To plug in the last drive of a robot arm, a fitter reaches through a round opening in the top of its wrist; this part closes that opening. All of it is concentric. The casting has a recess 64 mm across and 2 mm deep, with a 46 mm opening in its floor. Three blind M2 threads, 3.9 mm deep, lie on a 56 mm circle in that floor. A 1.5 mm foam cord lies in a groove 1 mm deep on a 50 mm circle. The top should end flush and smooth, since people work beside it, and look like the painted arm. Polishing dust and splashes must stay out. There is no load beyond a hand. 1,000 are needed yearly.

Flush in a 2 mm recess means a 2 mm disc. It is laser cut from 5052 aluminium sheet, then countersunk and painted; a moulded lid would need a tool for so plain a shape.

The disc is 63.6 mm across, 0.2 mm clear all round. It lies flat on the recess floor and so presses the foam cord from 1.5 to 1 mm, by a third, however hard the screws are turned.

Three M2 screws on the 56 mm circle pass outside the cord, with about 1 mm between hole and groove, so they need no seals of their own. Their countersinks are 1.2 mm deep, which sinks the heads below the surface and leaves 0.8 mm of sheet under them.

CAD program (build123d, mm):

```python
"""Wrist hatch."""

import math
from collections import namedtuple
from build123d import *

HATCH_R = 32
HATCH_T = 2
HATCH_PLAY = 0.2
HATCH_SCREW_R = 28
METRIC = {2: (0.4, 2.4, 3.8, 1.5), 2.5: (0.45, 2.9, 4.5, 2), 3: (0.5, 3.4, 5.5, 2.5), 4: (0.7, 4.5, 7, 3), 5: (0.8, 5.5, 8.5, 4), 6: (1, 6.6, 10, 5), 8: (1.25, 9, 13, 6), 10: (1, 11, 16, 8)}  # M10 has the fine pitch
SUNK_HEAD, SUNK_BELOW = 2.24, 0.2  # ISO 10642
Bore = namedtuple("Bore", "at along d depth tap tap_depth sink ream", defaults=(0, 0, 0, False))
DOWN = Vector(0, 0, -1)
ON_FLOOR = (Align.CENTER, Align.CENTER, Align.MIN)


def polar(r, angle, z=0):
    return Vector(r * math.cos(math.radians(angle)), r * math.sin(math.radians(angle)), z)


def circle_of(r, count, z, start=0):
    return [polar(r, start + 360 * k / count, z) for k in range(count)]


def sunk(at, along, m, length):
    return Bore(at, along, METRIC[m][1], length, sink=SUNK_HEAD * m + 2 * SUNK_BELOW)


def chamfered(corners):
    """A closed outline of corners (r, z) or (r, z, chamfer), with the chamfers put in."""
    points = []
    for before, corner, after in zip(corners[-1:] + corners, corners, corners[1:] + corners[:1]):
        steps = [(other, corner[2] / math.dist(corner[:2], other[:2])) for other in (before, after)] if len(corner) > 2 else [(corner, 0)]
        points += [(corner[0] + (other[0] - corner[0]) * t, corner[1] + (other[1] - corner[1]) * t) for other, t in steps]
    return points


def half_section(corners):
    """The sketch that is revolved about Z."""
    return Face(Wire.make_polygon([(r, 0, z) for r, z in chamfered(corners)]))


def drilled(holes):
    """What the drills, taps and countersinks take away."""
    cutters = []
    for h in holes:
        r = h.d / 2
        mouth = [(h.sink / 2 + 0.3, -0.3), (r, h.sink / 2 - r)] if h.sink else [(h.tap / 2, -0.3), (h.tap / 2, h.tap_depth), (r, h.tap_depth)] if h.tap else [(r, -0.3)]
        section = half_section([(0, -0.3), *mouth, (r, h.depth), (0, h.depth + 0.6 * r)])
        cutters.append(Plane(h.at, z_dir=h.along) * Rot(0, 0, 37) * Solid.revolve(section, 360, Axis.Z))
    return cutters


def wrist_hatch_holes():
    return [sunk(at, DOWN, 2, HATCH_T + 1) for at in circle_of(HATCH_SCREW_R, 3, HATCH_T)]


with BuildPart() as hatch:
    Cylinder(HATCH_R - HATCH_PLAY, HATCH_T, align=ON_FLOOR)
    add(drilled(wrist_hatch_holes()), mode=Mode.SUBTRACT)

result = hatch.part
```
